We need 3,000 a year of the front plate that holds 24 fibre adapters in one row in a slide-out tray. Each adapter needs an opening 13.2 mm high and 9.5 wide, two M2 screws 18 mm apart above and below it, and a plate no thicker than 1.7 mm. The space between the tray's side brackets is 403 mm before coating. Heights are from the rack unit's underside: the tray's floor is at 2.8, the housing's top at 42.3, and the adapters' axis belongs at 21.75. M3 screws come up through the floor at 0, ±66, ±132 and ±176 mm from centre, and in through each side at height 32, all 10 mm behind the plate's face. Any cord may be pulled forward with 100 N. Parts are powder coated, 0.07 mm a face.

A flat plate would have nothing for the screws to enter, so it becomes a shallow pan with 17 mm flanges on all four sides. It is punched from 1.2 mm DC01, tapped, folded and powder coated, with all 57 threads masked: 0.07 mm of powder on their flanks would keep the screws out. The flanges stop 3 mm short at the corners, so nothing needs welding.

Windows are punched 13.34 x 9.64 mm and the powder brings them to size. At 16 mm pitch, 6.4 mm of steel is left between them. M2 threads are cut straight in the sheet. They are only 1.2 mm long, enough for an adapter's small screws.

The M3 screws enter nine tapped collars, which give 2.3 mm of thread: seven in the floor flange and one at each side. The pan is 402.2 mm wide. That leaves 0.38 a side for four layers of powder and 0.1 of play.

The part in FreeCAD (millimetres):

```python
"""Adapter panel."""

import FreeCAD as App
import Part
from FreeCAD import Vector

T = 1.2  # sheet; every bend has an inside radius of one thickness
RELIEF = 0.6  # how far a corner relief reaches past a bend
CORNER = 2 * T + RELIEF  # what a relief takes off the end of a flange
COAT = 0.07  # powder, a side
FIT = 0.1  # what is left beside a panel once it is coated
COLLAR = 1.1  # height of a collar tapped M3; with the sheet it gives 2.3 of thread, nearly a nut's
WIDTH = 438
HEIGHT = 43.5
MID = HEIGHT / 2
WALL_X = WIDTH / 2
RAIL_DEEP = 12.7
RAIL_ROOM = 0.4  # for powder and bends; the slide takes up 0.8 over its thickness
RAIL_X = WALL_X - T
DRAWER_X = RAIL_X - RAIL_DEEP - RAIL_ROOM
UNDER, TOP = 1.6, 40  # heights of the tray's underside and rim
FLOOR = UNDER + T
INSIDE_X = DRAWER_X - T
WING_T = 2  # thickness of the tray's side brackets, which the panel fits between
FACE_X = INSIDE_X - WING_T - 4 * COAT - FIT
FLANGE = 17
PANEL_SCREW_IN, PANEL_SCREW_Z = 10, 32
FACE_FEET = [-132, 0, 132]
PORTS, PORT_PITCH = 24, 16
PORT_W, PORT_H, PORT_SCREWS = 9.5, 13.2, 18  # SC simplex adapter flange (IEC 61754-4), two M2
WINDOW = (PORT_W + 2 * COAT, PORT_H + 2 * COAT)  # as punched; the powder brings it to size
SHELF_SCREW_X = [-176, -66, 66, 176]  # through the floor into the adapter panel's flange
SIDES = (-1, 1)
X, Y, Z = Vector(1, 0, 0), Vector(0, 1, 0), Vector(0, 0, 1)


def block(width, z0, z1, y0, bends, radius):
    """A block from y0 back to the flanges' ends, its front edges along bends rounded."""
    box = Part.makeBox(width, FLANGE - y0, z1 - z0, Vector(-width / 2, y0, z0))
    edges = [
        e
        for e in box.Edges
        if all(abs(v.Y - y0) < 1e-6 for v in e.Vertexes) and abs(e.tangentAt(e.FirstParameter).dot(bends)) > 0.9
    ]
    return box.makeFillet(radius, edges)


def cylinders(d, half, feet):
    """Cylinders through the side flanges and the floor flange, as deep as the sheet and a collar together."""
    depth = T + COLLAR
    tools = [Part.makeCylinder(d / 2, depth, Vector(x, PANEL_SCREW_IN, FLOOR), Z) for x in feet]
    for s in SIDES:
        tools.append(Part.makeCylinder(d / 2, depth, Vector(s * half, PANEL_SCREW_IN, PANEL_SCREW_Z), X * -s))
    return tools


def panel_pan(half, feet):
    """The shallow pan with its tapped collars; its face lies on y = 0."""
    length = 2 * (half - CORNER)
    upright = block(length, FLOOR, TOP, 0, X, 2 * T).cut(block(length, FLOOR + T, TOP - T, T, X, T))
    low, high = FLOOR + CORNER, TOP - CORNER
    across = block(2 * half, low, high, 0, Z, 2 * T).cut(block(2 * (half - T), low, high, T, Z, T))
    # collars tapped M3, which stand out of the sheet's far face
    return upright.fuse(across).fuse(cylinders(3 + T, half, feet)).cut(cylinders(3, half, feet))


port_x = [(i - (PORTS - 1) / 2) * PORT_PITCH for i in range(PORTS)]
windows = [
    Part.makeBox(WINDOW[0], T, WINDOW[1], Vector(x - WINDOW[0] / 2, 0, MID - WINDOW[1] / 2)) for x in port_x
]
screws = [
    Part.makeCylinder(1, T, Vector(x, 0, MID + s * PORT_SCREWS / 2), Y)  # tapped M2
    for x in port_x
    for s in SIDES
]

result = panel_pan(FACE_X, FACE_FEET + SHELF_SCREW_X).cut(windows + screws).removeSplitter()
Part.show(result)
```
